- Fills a gap in a bolted pivot of a hand riveter, where a lever made of two plates holds a pair of lattice links between them.
- Datum: the middle plane of the joint.
- Links: their outer faces lie 3 mm from the datum on each side; they are 12 mm wide.
- Lever plates: their inner faces lie 7.2 mm from the datum; the eyes are 13 mm across.
- Bolt: plain shank, 4.95 mm.
- The joint turns under load, and its nut is run down only until side play is gone. The spacer keeps the links central and carries no part of the pull.
- One on each side of the links: 20,000 a year.

The gap is 7.2 − 3 = 4.2 mm. A plain ring 4.1 mm long fills it and leaves 0.1 mm, so the nut can take up the play without jamming the pivot.

The 5.2 mm bore drops easily over the bolt when the joint is stacked by hand. I make the outside 10 mm, the same as an M5 washer. That gives the links a broad face to turn against and stays within both the link's width and the lever's eye.

With no real load, free-cutting steel is enough. The ring is turned and parted off from bar, then blackened. It is the same both ways up, so it can't be fitted wrongly.

The part in OpenSCAD (millimetres):

```openscad
// Tip spacer. z = 0 is one end face of the ring, not the joint's middle plane.

$fn = 96;

M5 = 5;
WASHER_T = 1; // ISO 7089 M5 thickness
HOLE_PLAY = 0.2;
SIDE_PLAY = 0.05;
LINK_T = 3;
SPACER_D = 10;
INNER_WASHER_Z = LINK_T + SIDE_PLAY;
OUTER_Z = INNER_WASHER_Z + WASHER_T + SIDE_PLAY;
LATTICE_Z = OUTER_Z + LINK_T;
SHORT_SPACER = LATTICE_Z - LINK_T;
length = SHORT_SPACER;
bore = M5 + HOLE_PLAY;
outside = SPACER_D;

linear_extrude(length)
    difference() {
        circle(d = outside);
        circle(d = bore);
    }
```
